Filtered air leaves the side of a robot vacuum's dust bin and has to reach the fan beside it. Coordinates in mm from the floor under the robot's centre, X forward, Y left, Z up. The bin's opening is 26 wide, z 53.5 to 61.5, centred at (-80, -61.5), in a side wall turned 5° from X; the bin slides out backward past this part. A foam seal 2 thick, squeezed to about 1.5, goes between. The fan's inlet, 26 across, faces up at (-72, -102), z 46, under a foam seal of 2.2. Two chassis posts at (-59.5, -70.5) and (-96, -125.6) end at z 42 and take 2.9 screws. A separate lid closes the duct from above, and the deck over it is at z 70.5. The suction reaches 5 kPa. Yearly need: 100,000.

The air turns from sideways to straight down within about 40 mm. An open tray with a separate lid makes that bend without a core that could not be drawn, so the ABS moulding needs no slides.

The tray runs from z 47.5 to 62. A round end of radius 21.5 sits over the fan, and a neck 31 wide leads to the bin. Walls are about 2 thick and the floor 1.8, plenty for 5 kPa on so small an area.

The floor has a hole of 27 over the inlet. It lies 1.5 above the fan, so the 2.2 seal is squeezed by 0.7.

The mouth is 26 wide from z 53.5 up, matching the bin. Its face is turned by the same 5°, so the bin moves away from the seal as it slides back and does not drag along it.

Two arms reach down to the posts. Their screw heads sit in wells at z 44, which keeps short screws usable.

The model, in OpenSCAD:

```openscad
// Fan duct.

$fn = 96;

WALL = 2;
THIN = 1.8;
DRAFT = 0.6;
SCREW_CLEAR = 3.3;
FAN_AT = [-72, -102];
FAN_TOP = 46;
DUCT_Z = 47.5;
DUCT_LID = 62;
DUCT_POSTS = [[-59.5, -70.5], [-96, -125.6]];
BIN_FRONT = -63;
BIN_STEP = -108.5;
BIN_NOSE = 60;
BIN_WAIST = 64;
AIR_X = -80;
AIR_WIDE = 26;
AIR_Z = 53.5;

SIDE_TAPER = atan2(BIN_WAIST - BIN_NOSE, BIN_FRONT - BIN_STEP);
AIR_Y = -BIN_NOSE - (BIN_FRONT - AIR_X) * tan(SIDE_TAPER);

// A round from one level to the other, narrowing by the draft on its way.
module disc(r, at, start, end, draft = DRAFT) {
    h = abs(end - start);
    tip = r - h * tan(draft);
    translate([at[0], at[1], min(start, end)])
        cylinder(h = h, r1 = end > start ? r : tip, r2 = end > start ? tip : r);
}

// A rectangular block from one level to the other, narrowing by the draft on its way.
module rect(x0, x1, y0, y1, start, end, draft = DRAFT) {
    h = abs(end - start);
    inset = h * tan(draft);
    size = [x1 - x0, y1 - y0];
    translate([(x0 + x1) / 2, (y0 + y1) / 2, start])
        mirror([0, 0, end < start ? 1 : 0])
            linear_extrude(height = h,
                           scale = [1 - 2 * inset / size[0], 1 - 2 * inset / size[1]])
                square(size, center = true);
}

module turned(angle, at) {
    translate([at[0], at[1], 0]) rotate([0, 0, angle]) children();
}

module holes(places, d, start, end, draft = 0) {
    for (at = places) disc(d / 2, at, start, end, draft);
}

module duct_body(grow, front, start, end) {
    turned(SIDE_TAPER, [AIR_X, AIR_Y])
        rect(-AIR_WIDE / 2 - grow, AIR_WIDE / 2 + grow, -38, -front, start, end);
    disc(19 + grow, FAN_AT, start, end);
}

difference() {
    union() {
        duct_body(2.5, 1.3, DUCT_Z, DUCT_LID);
        for (post = DUCT_POSTS) { // legs down to the posts
            reach = post - FAN_AT;
            turned(atan2(reach[1], reach[0]), FAN_AT)
                rect(18, norm(reach), -3.6, 3.6, DUCT_Z, DUCT_Z + WALL);
            disc(4.4, post, DUCT_Z, DUCT_Z + WALL);
            disc(4.4, post, DUCT_Z, FAN_TOP - 4);
        }
    }
    duct_body(0.4, 3.6, DUCT_LID + 1, DUCT_Z + THIN);
    turned(SIDE_TAPER, [AIR_X, AIR_Y])
        rect(-AIR_WIDE / 2, AIR_WIDE / 2, -6, 0, DUCT_LID + 1, AIR_Z);
    holes([FAN_AT], 27, DUCT_Z - 1, DUCT_Z + 3);
    holes(DUCT_POSTS, 6.1, DUCT_Z + 3, FAN_TOP - 2, DRAFT);
    holes(DUCT_POSTS, SCREW_CLEAR, FAN_TOP, FAN_TOP - 5);
}
```
